- Upper half of the skin over a desktop robot's forearm. Datum: wrist axis along x and forearm axis along y, crossing at the origin; the seam with the lower half is at z = 0.
- The elbow's skin, 58 mm round about y, ends at y = 89.9. The wrist's skin, 54 mm round about x, ends at x = -33.4. Both turn against this part; leave 0.8 mm.
- Inside: a drive unit 40 mm across on the wrist axis, a frame up to 20.5 mm above the seam, cables out to x = 23.5.
- Frame lugs at (21, 78), (-20, 45) and (20, 38) have pockets 4.6 mm across, floor at z = 5.5, top at 7. Tapping screws of 2.2 mm come up through them to z = 12.
- The lower half's edge is 0.85 mm thick outside a rebate 1.4 mm deep.
- Handled daily indoors, in plain view; carries no arm load.
- 2,000 a year.

A visible, handled skin at 2,000 a year suits injection moulding, and PC-ABS takes knocks. The wall is 2 mm throughout. The half shell starts 29 mm high at the elbow, turns the corner in one smooth sweep and leaves toward the wrist at 27 mm, so it meets both round neighbours flush.

It pulls straight off the seam plane, so the bosses and the open ends lean 1°. Three bosses, 4.4 mm at the tip, drop into the lugs' pockets with 0.2 mm of play and locate the cover. Each has a 1.75 mm pilot hole and gives the screw 6.5 mm of thread. The pilot runs up to the inner roof, so no thick lump is left behind the visible face to sink. With the screws coming from below, the top stays clean.

Along both seam edges a lip hangs 1.2 mm down, starting 1.05 mm in from the skin. That leaves 0.2 mm to the lower cover's edge, and stops the two halves stepping sideways.

The model, in build123d:

```python
"""Forearm top cover."""

import math
from bisect import bisect
from itertools import accumulate
from types import SimpleNamespace as Sizes
from build123d import *

J2_Z = 180
UPPER_ARM = 165
FOREARM = 177.5
J4_RISE = 12
J4_X = 20
J6_X = -44.5
FLANGE_DROP = 45
J3_Z = J2_Z + UPPER_ARM
J5_Z = J3_Z + J4_RISE
FLANGE_Z = J5_Z - FLANGE_DROP
FLANGE_T = 9
LARGE = Sizes(
    name="Large", motor="Large", d=60, bolts=54, screw=3, case_l=30, mount_l=35,  # case, and its eight screws
    cross_bore=25, cross_d=41, cross_w=8, rollers=32, cross_z=5.5, retainer_t=2, hub_d=29,  # output bearing, 61 N m static
    cord=1.5, gland_d=31.6, gland_w=2.2, relief_d=36, nose_d=47,  # its O-ring, squeezed 13 %
    stop_circle=54, stop_d=4, stop_l=20, stop_press=0.03, groove=5,  # end stop: a hardened pin, pressed in an undersize reamed hole
    pilot=10, link_circle=19, link_screw=3, link_count=6, dowel=3, dowel_l=20,  # output face
    disc_t=1.5, flex_pilot=10, flex_circle=18, flex_screw=3, flex_l=10, boss_d=25, boss_t=2.5, cup_d=43,  # flexspline
    shoulder_d=38, shoulder_t=2, spline_z=21, spline_w=6.5, spigot=47,  # circular spline
    shield_t=2, lip=1, seat_z=34, motor_d=44,  # motor housing
    shaft=10, ball_d=19, ball_w=5, ball_ring=12.9, lip_d=17, collar=12.5, flats=9,  # rotor shaft
    stator_d=38, stator_bore=24.6, stack=12, winding=3, rotor_bore=13,  # motor
    brake_d=39, brake_w=11, brake_circle=33, brake_l=16, rear_holes=2, lining_d=28, braked=True)
SMALL = Sizes(
    name="Small", motor="Small", d=40, bolts=35, screw=2, case_l=20, mount_l=25,
    cross_bore=20, cross_d=31, cross_w=5, rollers=25, cross_z=4, retainer_t=1.5, hub_d=23,  # 17 N m static; a push on the hand asks 13 at most of J5 and J6
    cord=1, gland_d=24.7, gland_w=1.5, relief_d=27, nose_d=30,
    stop_circle=35.5, stop_d=2.5, stop_l=16, stop_press=0.02, groove=3,
    pilot=8, link_circle=14.5, link_screw=2.5, link_count=4, dowel=2.5, dowel_l=14,
    disc_t=1, flex_pilot=7, flex_circle=13, flex_screw=3, flex_l=8, boss_d=19, boss_t=1.5, cup_d=28,  # three class 12.9 screws grip 11 N m
    shoulder_d=29, shoulder_t=1.5, spline_z=14.5, spline_w=4.5, spigot=31,
    shield_t=1.5, lip=0.5, seat_z=23, motor_d=30,
    shaft=8, ball_d=12, ball_w=3.5, ball_ring=9.9, lip_d=11, collar=9.5, flats=7.5,
    stator_d=25, stator_bore=15.6, stack=8, winding=2, rotor_bore=10,
    brake_d=26, brake_w=7, brake_circle=21, brake_l=10, rear_holes=4, lining_d=17, braked=True)
MEDIUM = Sizes(**vars(SMALL) | dict(  # J3 and J4: the small motor behind a larger gear and a bearing of 42 N m static
    name="Medium", d=50, bolts=44, case_l=25, mount_l=30, cross_d=36, cross_w=8, rollers=27, relief_d=31, nose_d=38,
    stop_circle=44, stop_d=3, stop_l=20, stop_press=0.03, groove=4, dowel_l=18, flex_l=10, boss_d=23, boss_t=2.5, cup_d=35,
    shoulder_d=33, spline_z=19.5, spigot=38, seat_z=28))
ROLL = Sizes(**vars(SMALL) | dict(braked=False))  # J6: the small joint without its brake
GAP = 0.5  # between what turns and what stands
WASHER_GAP = 0.5  # for the wave washer behind a rotor's rear bearing
SPIGOT_L = 1
SEAL_W = 2
MAGNET_SEAT = 2
LEAD_HOLE = 3.5
BOARD_POST = 4
for j in (LARGE, MEDIUM, SMALL, ROLL):
    j.face_z = j.cross_z - j.retainer_t
    j.nose_z = j.cross_z + GAP + 0.1  # the retainer bears on the outer ring, and stands off the housing
    j.cross_end = j.cross_z + j.cross_w
    j.flex_z = j.cross_end + j.disc_t
    j.flex_end = j.flex_z + j.boss_t
    j.seal_z = j.spline_z + GAP
    j.shaft_z = j.seal_z + SEAL_W + 0.2
    j.spline_end = j.spline_z + j.spline_w
    j.shield_z = j.spline_end + SPIGOT_L
    j.ball_z = j.shield_z + j.lip
    j.step_z = j.shield_z + j.shield_t + 0.1
    j.stack_z = j.ball_z + j.ball_w
    j.stack_end = j.stack_z + j.stack
    j.wall_z = j.stack_end + j.winding + GAP
    j.rear_ball_z = j.wall_z - WASHER_GAP
    j.motor_end = j.wall_z + j.ball_w + j.lip
    j.lead_z = j.wall_z - LEAD_HOLE / 2 - 0.25
    j.post_z = j.motor_end + j.brake_w * j.braked
    j.magnet_z = j.post_z + GAP
    j.shaft_end = j.magnet_z + MAGNET_SEAT
    j.board_z = j.post_z + BOARD_POST


def joint(size, face, back, case_x, hub_x, **motion):
    """A joint in the arm: its output face, the way back into it, and how its case and hub are clocked. Its axis, its range from
    the straight upright arm, its angle as posed and its degrees a second; clock turns the stop pin by whole bolt holes."""
    return Sizes(size=size, case=Plane(face, case_x, back), hub=Plane(face, hub_x, back), **motion)


J3 = joint(MEDIUM, (50, 0, J3_Z), (1, 0, 0), (0, 0, -1), (0, 1, 0), axis=(1, 0, 0), ends=(18, 140), posed=90, speed=90, clock=180)
J4 = joint(MEDIUM, (J4_X, -75, J5_Z), (0, 1, 0), (-1, 0, 0), (1, 0, 0), axis=(0, -1, 0), ends=(-170, 170), posed=0, speed=120, clock=180)
J5 = joint(SMALL, (-15, -FOREARM, J5_Z), (1, 0, 0), (0, 1, 0), (0, 0, 1), axis=(1, 0, 0), ends=(-95, 135), posed=90, speed=120, clock=45)
J6 = joint(ROLL, (J6_X, -FOREARM, FLANGE_Z + FLANGE_T), (0, 0, 1), (1, 0, 0), (1, 0, 0), axis=(0, 0, -1), ends=(-170, 170), posed=0, speed=180, clock=0)
WALL = 2
COVER_DRAFT = 1  # bosses, wells and the open ends lean
LIP_H, LIP_FROM, LIP_DRAFT, REBATE, REBATE_H = 1.2, 1.05, 7, 0.85, 1.4  # at the covers' seam, measured in from the skin
FINE_SCREW = Sizes(d=2.2, l=16, pilot=1.75, clear=2.5, well=4.8, boss=4.4, floor=1.5, under=2.5, over=5.5, lug_d=7)
WRIST_SCREW = Sizes(**vars(FINE_SCREW) | dict(l=13, over=1))  # its lugs are low, so that a driver passes them to the foot's screws
SADDLE_Y, SADDLE_T, SADDLE_PLAY = -61, 1.3, 0.2  # a rib in each elbow cover bears on J4's case
BUTTON_D = 9
BUTTON_HOLE = 7
BUTTON_WALL = 1.5
CAMERA_PORT = 11
CAMERA_FLATS = 10
ELBOW_EDGES = [
    (54.6, -31, 54.6, 31), (53, -31, 42, 31), (51.5, -31, 20, 31), (50, -32, -8, 30), (49, -34, -18, 8),
    (49, -40, -16, -22), (49, -52, -12, -50), (49, -72, -9, -72), (49, -87.6, -9, -87.6)]
ELBOW_TOP = [(25, 1.8), (25, 1.8), (26, 1.9), (29, 2), (32, 2.1), (34, 2.2), (35, 2.2), (35, 2.2), (35, 2.2)]
ELBOW_BOTTOM = [(37, 2.2), (37, 2.2), (37, 2.2), (37, 2.2), (35, 2.1), (31, 2), (26, 1.9), (23, 1.8), (23, 1.8)]
FOREARM_SKIN = [
    (-29, 89.1, 29, 89.1, 29, 2), (-29, 76, 29, 74, 29, 2), (-28, 54, 28, 48, 28, 2),
    (-27.5, 37, 27.5, 20, 27.5, 2.1), (-27.5, 30, 27, -8, 27, 2.3), (-28, 28, 25, -26, 27, 2.4),
    (-29, 27, 5, -27, 27, 2.1), (-31, 27, -18, -27, 27, 2), (-32.6, 27, -32.6, -27, 27, 2)]
WRIST_SKIN = [
    (31.1, -27, 31.1, 27, 27, 2), (30, -27, 20, 27, 27, 2), (29, -27, -4, 27, 27, 2.1),
    (28, -27.5, -26, 26, 27.5, 2.3), (27.5, -28.5, -27.5, 4, 27.5, 2.1), (27.5, -31, -27.5, -20, 27.5, 2),
    (27.5, -35, -27.5, -32, 27.5, 2), (27.5, -40, -27.5, -40, 27.5, 2)]
RING_DEPTH = 7.5
ELBOW_SIDE = ([(0, -6, 15)], [(-50, 28, -15), (-42, 28, -15), (-36, 20, -16.5), (-26, 15, -19), (-12, 13, -21), (0, 9, -20.9), (15, 0.2, -6.4), (15.4, 0.1, -0.1)])
ELBOW = Sizes(
    plane=Plane.XY.offset(J3_Z + J4_RISE / 2), foot=J3, ring=J4, screw=FINE_SCREW, foot_t=7, foot_screw=12, web_t=4.5, ring_depth=RING_DEPTH,
    skin={side: [(*edge, *arch) for edge, arch in zip(ELBOW_EDGES, arches)] for side, arches in ((1, ELBOW_TOP), (-1, ELBOW_BOTTOM))},
    buttons={1: [(J4_X, -35, 33)]},
    walls=[([(36, -23.5), (36, -40.5), (-7, -40.5), (-7, -48), (41, -48), (44.3, -41), (44.3, -23.5)],
            {"x": ELBOW_SIDE, "y": ([(J4_X - 1, 6, 25)], [(-6.3, 0.1, -0.1), (-5.95, 6, -0.5), (30, 22, -15), (39, 20, -15.5), (44.3, 11.5, -9.8), (45, 11, -9)])}),
           ([(50.8, 17), (42.5, 17), (42.5, -17.5), (37, -23), (37, -27.5), (44.3, -27.5), (50.8, -21)],
            {"x": ELBOW_SIDE, "y": ([], [(35, 20, -22), (39, 20, -22), (44.3, 11.5, -22), (52, 11, -22)])})],
    ears=[([(44, 10), (50.8, 10), (50.8, 25.5), (44, 25.5)], 5)],
    web=[[(3, -46), (3, -32), (-6, -32), (-8.5, -40), (-5, -46)], [(47, 11), (47, 25), (40, 25), (35, 21), (41, 11)],
         [(44, -11), (38, -11), (38, -24)], [(40, -47), (45.6, -47), (45.6, -31), (49.5, -27), (49.5, -14), (40, -22)]],
    ribs=[], lugs=[(-6, -35.5), (38, 22)], clips=[], bush="Long gripping")
FORE = Sizes(
    plane=Plane((J4_X, -FOREARM, J5_Z)), foot=J4, ring=J5, screw=FINE_SCREW, foot_t=7, foot_screw=12, web_t=4.5, ring_depth=RING_DEPTH,
    skin={1: FOREARM_SKIN, -1: FOREARM_SKIN}, buttons={},
    walls=[([(17, 103.3), (-17, 103.3), (-17, 87), (-13.5, 26), (-13.5, -22), (-7.6, -22),
             (-7.6, -12), (-5, 0), (-5, 17), (-7.6, 21),  # the ring swells behind J5's inner screws
             (-7.6, 28), (-12, 87), (-12, 95), (17, 95)],
            {"x": ([(0, 0, 20.5)], [(3, 20, -20), (40, 17, -17), (105, 14, -14)]),
             "y": ([(2, 0, 14)], [(-18, 22, -22), (-6, 22, -22), (3, 13.5, -13.5)])}),
           ([(-26, 96), (-12, 96), (-12, 103.3), (-26, 103.3)],  # the block where the stop groove ends
            {"x": ([], [(90, 13, -13), (110, 13, -13)]), "y": ([(0, 0, 25.2)], [(-13, 1, -1), (0, 1, -1)])})],
    ears=[],
    web=[[(-14, 83), (-10, 17), (4, 20), (22, 36), (22, 80), (15, 100), (11.5, 100), (11.5, 83)],
         [(-11, 38), (-12, 54), (-21, 48), (-21, 42)]],
    ribs=[((13.3, 99), (13.3, 58), 7)], lugs=[(21, 78), (-20, 45), (20, 38)], clips=[(4, 52, -76)], bush="Long")
WRIST = Sizes(
    plane=Plane((J6_X, -FOREARM, J5_Z), (1, 0, 0), (0, -1, 0)), foot=J5, ring=J6, screw=WRIST_SCREW, foot_t=4, foot_screw=8, web_t=3.4, ring_depth=RING_DEPTH,
    skin={1: WRIST_SKIN, -1: WRIST_SKIN}, buttons={-1: [(-8, -2, 24.5), (8, -2, 24.5)]},
    walls=[([(30.3, 17), (25, 17), (25, -8), (15, -8), (11.5, -7.2), (-11.5, -7.2), (-15, -8), (-22, -8), (-22, -14),
             (15, -14), (19, -16), (22, -16),  # a haunch under the foot's seat slot carries the ring
             (24.5, -18), (30.3, -18)],
            {"x": ([(0, 0, 15)], [(-19, 22, -22), (-7, 22, -22), (3, 14.5, -14.5)]),
             "y": ([(0, 0, 20.5)], [(4, 19.5, -19.5), (22, 16, -16), (31, 16, -16)])})],
    ears=[([(24, -13), (30.3, -13), (30.3, -6), (24, -6)], 19.5)],
    web=[[(-16, -12), (-16.5, 0), (-24, 0), (-24, -6), (-20, -12)], [(27, 11), (27, 17), (23, 21), (19, 17), (23, 11)]],
    ribs=[], lugs=[(-20.5, 0), (21.5, 19)], clips=[], bush="Short")
LOW = (Align.CENTER, Align.CENTER, Align.MIN)


def slope(degrees):
    return math.tan(math.radians(degrees))


def circle_of(d, count, start=0):
    """Places on a bolt circle."""
    return [(d / 2 * math.cos(a), d / 2 * math.sin(a)) for a in (math.radians(start + 360 * k / count) for k in range(count))]


def holes(places, d, z0=-100, z1=100):
    """Cuts holes along z in the piece being built."""
    with Locations(*[(x, y, min(z0, z1)) for x, y in places]):
        Cylinder(d / 2, abs(z1 - z0), align=LOW, mode=Mode.SUBTRACT)


def tapered(places, d, z0, z1, draft, mode=Mode.ADD):
    """Bosses or pins along z, d across at z0; a positive draft widens them toward z1."""
    ends = [d / 2, d / 2 + abs(z1 - z0) * slope(draft)]
    with Locations(*[(x, y, min(z0, z1)) for x, y in places]):
        Cone(*ends[::1 if z1 > z0 else -1], abs(z1 - z0), align=LOW, mode=mode)


def faired(rows, count, travel):
    """Rows at even steps along the smooth curve (a cubic B-spline) that the given rows guide."""
    spans = len(rows) - 3
    knots = [0] * 3 + list(range(spans + 1)) + [spans] * 3

    def row_at(t):
        k = min(int(t), spans - 1)
        near = list(rows[k:k + 4])
        for level in (1, 2, 3):
            for i in range(3, level - 1, -1):
                share = (t - knots[k + i]) / (knots[k + i + 4 - level] - knots[k + i])
                near[i] = [a + share * (b - a) for a, b in zip(near[i - 1], near[i])]
        return near[3]

    fine = [row_at(spans * k / 2000) for k in range(2001)]
    run = [0, *accumulate(travel(a, b) for a, b in zip(fine, fine[1:]))]
    return [fine[bisect(run, run[-1] * k / (count - 1)) - 1] for k in range(count - 1)] + [fine[-1]]


def arch(start, end, rise, fullness, steps=6, lean=0.02):
    """Half a superellipse from start to end; its ends lean in for draft."""
    middle, across = (start + end) / 2, (start - end) / 2
    quarter = [(math.cos(t) ** (2 / fullness), math.sin(t) ** (2 / fullness)) for t in (k * math.pi / 400 for k in range(200))] + [(0, 1)]
    fine = [middle + across * a + rise * b for a, b in quarter + [(-a, b) for a, b in quarter[-2::-1]]]
    run = [0, *accumulate((b - a).length for a, b in zip(fine, fine[1:]))]
    step = run[-1] / (2 * steps)
    spots = [(bisect(run, k * step) - 1, k * step) for k in range(1, 2 * steps)]
    points = [start, *(fine[i] + (fine[i + 1] - fine[i]) * ((s - run[i]) / (run[i + 1] - run[i])) for i, s in spots), end]
    ways = [(rise.normalized() * way - across.normalized() * lean).normalized() * step for way in (1, -1)]
    return Edge.make_spline(points, ways, parameters=list(range(2 * steps + 1)), scale=False)


def inset(rows, wall):
    """The rows of the room inside a skin; it runs a little past both open ends."""
    out = []
    for k, row in enumerate(rows):
        before, after = rows[max(k - 1, 0)], rows[min(k + 1, len(rows) - 1)]
        across, edges = Vector(row[2] - row[0], row[3] - row[1]).normalized(), []
        for i, inward in ((0, across), (2, -across)):
            along = Vector(after[i] - before[i], after[i + 1] - before[i + 1]).normalized()
            normal = (inward - along * inward.dot(along)).normalized()
            if k in (0, len(rows) - 1):
                normal = inward + along * (0.25 if k else -0.25)
            edges += [row[i] + wall * normal.X, row[i + 1] + wall * normal.Y]
        out.append((*edges, row[4] - wall, row[5]))
    return out


def loft_rows(rows):
    return faired(rows, 3 * len(rows), lambda a, b: math.dist(a[:2], b[:2]) + math.dist(a[2:4], b[2:4]))


def skin(rows, wall=0):
    """Half a link, or the room inside its wall, standing on the parting plane and reaching just below it."""
    rows, sunk, sections = loft_rows(rows), LIP_H + 0.1 if wall else 0.5, []
    for k, (x0, y0, x1, y1, height, fullness) in enumerate(inset(rows, wall)):
        start, end, rise = Vector(x0, y0, -sunk), Vector(x1, y1, -sunk), Vector(0, 0, height + sunk)
        if k in (0, len(rows) - 1) and not wall:  # the open ends lean in for draft
            normal, neighbour = (end - start).cross(rise).normalized(), Vector(rows[k - 1 if k else 1][2:4])
            rise += normal * math.copysign(rise.Z * slope(COVER_DRAFT), normal.dot(neighbour - end))
        sections.append(Wire([arch(start, end, rise, fullness), Edge.make_line(end, start)]))
    return Solid.make_loft(sections)


def ceiling(room, x, y, reach):
    """The lowest height of a room's roof within reach of a place."""
    return min(max(p.Z for p, _ in room.find_intersection_points(Axis((x + a, y + b, 0), (0, 0, 1)))) for a, b in circle_of(2 * reach, 4, 45))


def cover_body(link, side):
    """A cover before it is hollowed. Side 1 faces the front or the top; side -1 has the wells for the screws."""
    s = link.screw
    with BuildPart() as body:
        add(skin(link.skin[side]))
        split(bisect_by=Plane.XY)
        if side < 0:
            tapered(link.lugs, s.well, s.under + s.floor, 60, COVER_DRAFT, Mode.SUBTRACT)
            holes(link.lugs, s.clear, s.under - 0.5, 60)
        for x, y, seat in link.buttons.get(side, []):
            tapered([(x, y)], BUTTON_D + 0.6, seat, 60, 2, Mode.SUBTRACT)
            holes([(x, y)], BUTTON_HOLE, seat - 2, 60)
    return body.part


def saddle(side):
    """The rib with which an elbow cover bears on J4's case."""
    axis_z, high = side * J4_RISE / 2, 35
    root = SADDLE_T / 2 + high * slope(COVER_DRAFT / 2)
    with BuildPart() as rib:
        with BuildSketch(Plane.YZ.offset(J4_X)):
            with Locations((SADDLE_Y, max(axis_z, 0) + 2.5)):
                Polygon((-SADDLE_T / 2, 0), (SADDLE_T / 2, 0), (root, high), (-root, high), align=None)
        extrude(amount=35, both=True)
        with Locations(Plane((J4_X, SADDLE_Y, axis_z), z_dir=(0, 1, 0))):
            Cylinder((J4.size.d + SADDLE_PLAY) / 2, 5, mode=Mode.SUBTRACT)
    return rib.part


def cover_lips(link):
    """The lips under both edges of a front or top cover, before it is hollowed; they stop short of its open ends."""
    rows = loft_rows(link.skin[1])

    def strip(edge, wall, z, short):
        rails = [Edge.make_spline([Vector(*row[edge], z) for row in inset(rows, at)[1:-1]]) for at in (wall, WALL + 0.7)]
        outer, inner = (rail.trim(short / rail.length, 1 - short / rail.length) for rail in rails)
        return Wire([outer, Edge.make_line(outer @ 1, inner @ 1), inner, Edge.make_line(inner @ 0, outer @ 0)])

    lean = LIP_H * slope(LIP_DRAFT)
    with BuildPart() as lips:
        for edge in (slice(0, 2), slice(2, 4)):
            add(Solid.make_loft([strip(edge, LIP_FROM, 0, 0.1), strip(edge, LIP_FROM + lean, -LIP_H, 0.1 + lean)], ruled=True))
        if link is WRIST:  # they leave room for the camera's socket
            tapered([(0, WRIST_SKIN[0][3])], CAMERA_PORT + 2, 1, -2, LIP_DRAFT, Mode.SUBTRACT)
    return lips.part


def cover_room(link, side):
    """What is hollowed out of a cover: the room, less the bosses, and their pilot holes."""
    s, inside = link.screw, skin(link.skin[side], WALL)
    with BuildPart() as room:
        if side < 0:  # the rebate for the other cover's lips
            add(skin(link.skin[side], REBATE))
            split(bisect_by=Plane.XY.offset(REBATE_H), keep=Keep.BOTTOM)
        add(inside)
        if link is ELBOW:
            add(saddle(side), mode=Mode.SUBTRACT)
        tapered(link.lugs, *((s.boss, s.over) if side > 0 else (s.well + 2.6, s.under)), 60, COVER_DRAFT, Mode.SUBTRACT)
        for x, y in link.lugs if side > 0 else []:
            tapered([(x, y)], s.pilot, s.over - 1, ceiling(inside, x, y, s.pilot / 2), -0.6)
        for x, y, seat in link.buttons.get(side, []):
            tapered([(x, y)], BUTTON_D + 3, seat - BUTTON_WALL, 60, 2, Mode.SUBTRACT)
        if link is WRIST:  # half of the hole for the camera's socket
            with BuildSketch(Plane.XZ.offset(-25.5)):
                Circle(CAMERA_PORT / 2)
                Rectangle(CAMERA_PORT + 1, CAMERA_FLATS, mode=Mode.INTERSECT)
            extrude(amount=3, both=True)
    return room.part


link = FORE
side = 1

with BuildPart() as piece:
    add(cover_body(link, side))
    if side > 0:
        add(cover_lips(link))
    add(cover_room(link, side), mode=Mode.SUBTRACT)
    if side < 0:
        mirror(about=Plane.XY, mode=Mode.REPLACE)

result = piece.part
```
